Two bought swivel casters carry the tail of an 83 kg pavement robot, and this part ties them to the frame. Their top plates, 105 mm along the robot and 85 mm across, lie 130 mm above the ground with their centres 110 mm each side of the centreline. Each has four M8 holes, 80 mm apart lengthways and 60 mm across. The frame's steel side plates stand 308 mm apart, and a bay wall rises 100 mm ahead of the swivel axes. Each caster bears about 160 N at rest; allow 4 kN for the drop off an 80 mm kerb, which they take without springs. The underside is open to spray and to hands, and 50 robots are built a year.

With 4 kN on each caster, 44 mm from the side plates, the span between them sees 4,000 × 0.044 = 176 N m. A flat strip would also twist under the trailing wheels, so I bend 3 mm S235 into an upturned channel, 124 mm wide with 32 mm flanges, and weld its ends to the side plates.

The web takes the caster plates flat from below, and the 9 mm bolt holes stay clear of the bends. Between the casters a window of 70 × 100 mm with 25 mm corners removes 0.15 kg. The stress there is about 115 MPa, half of the steel's yield, because the flanges do most of the work. Laser cutting and two bends need no tooling at this volume. The program draws the edges of window, flanges and ends square; they get a 0.3 mm chamfer on both sides before welding, since hands reach them from below, and powder coat keeps the rust off.

The part in CadQuery (millimetres):

```python
"""Caster beam.

X points forward, Y left and Z up, from the ground under the middle of the robot's body; the swivel axes stand at X = -290.
"""

import cadquery as cq

CASTER_X = -290
CASTER_Y = 110
CASTER_HEIGHT = 130
CASTER_HOLES = (80, 60)
HEAVY = 3
CHASSIS_HALF = 154
SIDES = (-1, 1)
CLEARANCE = {3: 3.4, 4: 4.5, 5: 5.5, 6: 6.6, 8: 9}

CASTER_PATTERN = [(u * CASTER_HOLES[0] / 2, v * CASTER_HOLES[1] / 2) for u in (-1, 1) for v in (-1, 1)]

back, front, top = CASTER_X - 62, CASTER_X + 62, CASTER_HEIGHT + 32
floor = cq.Workplane("XY", origin=(CASTER_X, 0, CASTER_HEIGHT))

# A channel, open upwards; inside radii are one thickness
channel = (
    floor.box(front - back, 2 * CHASSIS_HALF, top - CASTER_HEIGHT, centered=(True, True, False))
    .faces("<Z").edges("|Y").fillet(2 * HEAVY)
)
inside = (
    floor.workplane(offset=HEAVY)
    .box(front - back - 2 * HEAVY, 2 * CHASSIS_HALF, top - CASTER_HEIGHT - HEAVY, centered=(True, True, False))
    .faces("<Z").edges("|Y").fillet(HEAVY)
)

holes = (
    floor.pushPoints([(u, side * CASTER_Y + v) for side in SIDES for u, v in CASTER_PATTERN])
    .circle(CLEARANCE[8] / 2)
    .extrude(4, both=True)
)
window = floor.rect(70, 100).extrude(top - CASTER_HEIGHT, both=True).edges("|Z").fillet(25)

beam = channel.cut(inside).cut(holes).cut(window)

result = beam
```
